A refrigerated counter needs an outer skin for the back and underside of its cold chamber, 2,000 a year. It closes the cavity that is filled with foam, and it roofs the bay with the mains wiring, so it must be earthed.

Measure from the cabinet's middle (x), front face (y) and floor (z). The side skins' inner faces are at x = ±449.2. Their rear flanges reach in to x = ±422, with inner faces at y = 639.2 and 3.3 mm holes for an earth connection at x = ±436, z = 324. The front leg posts end at z = 299. The deck's underside is at z = 838.8, and the back of the door frame's front leg is at y = 2.8. The chamber reaches down to z = 330.4 and back to y = 605.6, and wants 30 mm of foam. Through the underside pass 16 mm pipes at (0, 400) and (0, 575), and 8 mm tubes at (419.6, 115) and (419.6, 70). The underside faces the machine bay. The back's outer face is the counter's own rear, which normally stands toward a wall.

Back and underside are one sheet with a fold between them, so no seam is left along the lower rear edge for foam to leak through. The back is normally turned to a wall and the underside faces the bay, so neither is on show or wiped daily, and galvanised steel does the job for less than stainless. At 0.6 mm it is thin, but the foam bonded to it stiffens it.

The underside lies on the leg posts at z = 299, which leaves 30.8 mm for foam under the chamber's lowest point. The back leaves 33 mm.

Along both sides a 15 mm flange turns down into the bay. It gives a glue face against the side skin and takes nothing from the foam. It stops short of the ends, clear of the other fold. The back laps inside the side skins' rear flanges, where two 3.3 mm holes take blind rivets as the earth path.

The pipe holes are 16.2 mm, close enough to hold back foam. The tube holes are 10 mm, 1 mm clear all round. Foam would leak through that gap, and through the 1.2 mm slits left beside the side skins where the side flanges stop short, so both are taped shut before foaming. The slits are shut with aluminium tape from inside, before the chamber is lowered in. The tube holes are shut from the bay once the tubes are through and brazed, with plastic tape lapped onto each tube; aluminium would lead the tubes' cold into the skin, which would then sweat into the bay. Everything is laser cut flat, then folded.

CAD program (FreeCAD, mm):

```python
"""Back skin. Back and underside of the chamber in one sheet"""

import math

import FreeCAD as App
import Part
from FreeCAD import Vector

LINER_T = 0.6
SKIN_T = 0.8
DECK_T = 1.2
RIVET_HOLE = 3.3
RIVET_GRIP = SKIN_T + LINER_T
HALF = 450
DEPTH = 640
TOP = 840
WALL = 35
BACK_FLANGE = 28
UNDERSIDE = 299
EARTH_RIVETS = [(s * (HALF - BACK_FLANGE / 2), UNDERSIDE + 25) for s in (-1, 1)]  # (x, z); they earth the back skin to the side skins
BODY_TOP = TOP - DECK_T
FOAM_TOP = BODY_TOP - SKIN_T
IN_X = HALF - WALL
BREAK_T = 2
LINER_FRONT = SKIN_T + BREAK_T
DRAIN_AT = (0, 400)
SLEEVE_AT = (0, 575)
PIPE_D = 16
TUBE_D = 8
TUBE_STANDOFF = LINER_T + TUBE_D / 2
INLET = (IN_X + TUBE_STANDOFF, 115)
OUTLET = (IN_X + TUBE_STANDOFF, 70)

t, x, back = LINER_T, HALF - SKIN_T, DEPTH - SKIN_T
m = t * math.sqrt(0.5)  # from the centre of a bend to the middle of its inner arc, along each axis


def profile(start, *steps):
    """Closed face; a step of one point is a line, a step of two points is an arc through the first"""
    edges = []
    for step in steps:
        if len(step) == 2:
            edges.append(Part.Arc(start, step[0], step[1]).toShape())
        else:
            edges.append(Part.LineSegment(start, step[0]).toShape())
        start = step[-1]
    return Part.Face(Part.Wire(edges))


# Underside and back, folded along x
def yz(y, z):
    return Vector(2 * t - x, y, z)


bend_y, bend_z = back - 2 * t, UNDERSIDE + 2 * t
sheet = profile(
    yz(LINER_FRONT, UNDERSIDE),
    [yz(bend_y, UNDERSIDE)],
    [yz(bend_y + 2 * m, bend_z - 2 * m), yz(back, bend_z)],
    [yz(back, FOAM_TOP)],
    [yz(back - t, FOAM_TOP)],
    [yz(back - t, bend_z)],
    [yz(bend_y + m, bend_z - m), yz(bend_y, UNDERSIDE + t)],
    [yz(LINER_FRONT, UNDERSIDE + t)],
    [yz(LINER_FRONT, UNDERSIDE)],
).extrude(Vector(2 * (x - 2 * t), 0, 0))


# Underside with its two side flanges, folded along y; the slits beyond their ends are taped before foaming
def xz(x, z):
    return Vector(x, 8, z)


bend_x, bend_z = x - 2 * t, UNDERSIDE - t
flanges = profile(
    xz(-x, UNDERSIDE - 15),
    [xz(-x, bend_z)],
    [xz(-bend_x - 2 * m, bend_z + 2 * m), xz(-bend_x, UNDERSIDE + t)],
    [xz(bend_x, UNDERSIDE + t)],
    [xz(bend_x + 2 * m, bend_z + 2 * m), xz(x, bend_z)],
    [xz(x, UNDERSIDE - 15)],
    [xz(x - t, UNDERSIDE - 15)],
    [xz(x - t, bend_z)],
    [xz(bend_x + m, bend_z + m), xz(bend_x, UNDERSIDE)],
    [xz(-bend_x, UNDERSIDE)],
    [xz(-bend_x - m, bend_z + m), xz(t - x, bend_z)],
    [xz(t - x, UNDERSIDE - 15)],
    [xz(-x, UNDERSIDE - 15)],
).extrude(Vector(0, back - 16, 0))

pipe_holes = [Part.makeCylinder(PIPE_D / 2 + 0.1, t, Vector(*at, UNDERSIDE)) for at in (DRAIN_AT, SLEEVE_AT)]
tube_holes = [Part.makeCylinder(TUBE_D / 2 + 1, t, Vector(*at, UNDERSIDE)) for at in (INLET, OUTLET)]  # taped round the tubes before foaming
rivet_holes = [
    Part.makeCylinder(RIVET_HOLE / 2, t, Vector(rivet_x, DEPTH - RIVET_GRIP, rivet_z), Vector(0, 1, 0))
    for rivet_x, rivet_z in EARTH_RIVETS
]

result = sheet.fuse(flanges).removeSplitter().cut(pipe_holes + tube_holes + rivet_holes)
Part.show(result)
```
